One control cabinet stands on another behind a machine's column, with a gap for plugs and cables between them. Two of these parts, one near each side, carry the upper cabinet.

- The upper floor lies 107 mm above the lower roof. Both are 196 mm deep and start 4 mm behind the column.
- Lower roof: two 6.6 mm holes for each part, 52 and 152 mm behind the column. M6 screws come up through them from inside the lower cabinet, and nobody can hold a nut above.
- Upper floor: 3 mm steel; the part may be joined to it for good.
- Load: a 17 kg cabinet, and 100 N of push toward the column when someone hits the stop button on its door, 353 mm above the lower roof.
- Cables must pass between the two parts from front to back.
- 600 a year.

A bent strap does the whole job in one piece: 3 mm S235, 40 mm wide, cut by laser and folded. Its base, about 200 mm long, lies along the lower roof. Two legs rise from its ends, lean slightly inward, and end in tabs that are welded under the upper floor. The space between the two straps stays open for cables.

The base has two holes for M6 rivet nuts, so the screws can be driven from below with nothing held above.

Weight is no problem; the push on the stop button is what bends the legs. Four legs share 100 N, 25 N each. Over a length of 104 mm, held at both ends, that is 25 x 52 = 1300 N mm. The strip's 40 x 3² / 6 = 60 mm³ gives 22 MPa. The push also tips the cabinet, and that bends the base harder: 100 x 353 = 35 300 N mm about the lower roof. The feet of the four legs take 4 x 1300 of it; the rest, over the 200 mm between the legs, lifts each of the two on the door's side with 75 N. The nearest screw is 50 mm away, so the base bends there with 75 x 50 + 1300 = 5050 N mm. Beside the 9.1 mm hole 31 mm of width is left, or 46 mm³, which gives 109 MPa. That is under half of the steel's 235 MPa, even without the cabinet's weight to hold the legs down. The strap is coated together with the cabinet.

CAD program (CadQuery, mm):

```python
"""Cabinet foot, between the lower cabinet (LIFT_CAB) and the upper one (ARM_CAB).

x = 0 is the back of the column, with the cabinets toward -x; y = 0 is the middle of the strap.
Heights count from the ground, so the lower roof is at z = 1115.
"""

import cadquery as cq

LIFT_CAB, ARM_CAB = (640, 1115), (1222, 1520)
CAB_FOOT_T = 3
RIVET_NUT = {4: (6.1, 10), 5: (7.1, 11), 6: (9.1, 13)}  # hole and length
CAB_FOOT_SCREWS = [(x, 0) for x in (-152, -52)]


def prism(path, offset, bend, length):
    """The closed centre line moved out by offset, with its corners rounded."""
    return (
        cq.Workplane("XZ")
        .polyline(path)
        .close()
        .offset2D(offset, "intersection")
        .extrude(length / 2, both=True)
        .edges("|Y")
        .fillet(bend)
    )


low, high = LIFT_CAB[1] + CAB_FOOT_T / 2, ARM_CAB[0] - CAB_FOOT_T / 2
path = [(-202, low), (-2, low), (-18, high), (-186, high)]

# A bent sheet, with bends of one thickness inside
foot = prism(path, CAB_FOOT_T / 2, 2 * CAB_FOOT_T, 40).cut(
    prism(path, -CAB_FOOT_T / 2, CAB_FOOT_T, 40)
)

# The opening between the two upper flanges
foot = foot.cut(
    cq.Workplane("XY", origin=((-158 - 46) / 2, 0, high)).box(158 - 46, 50, 2 * CAB_FOOT_T)
)

# Holes for rivet nuts
foot = foot.cut(
    cq.Workplane("XY", origin=(0, 0, LIFT_CAB[1]))
    .pushPoints(CAB_FOOT_SCREWS)
    .circle(RIVET_NUT[6][0] / 2)
    .extrude(CAB_FOOT_T)
)

result = foot
```
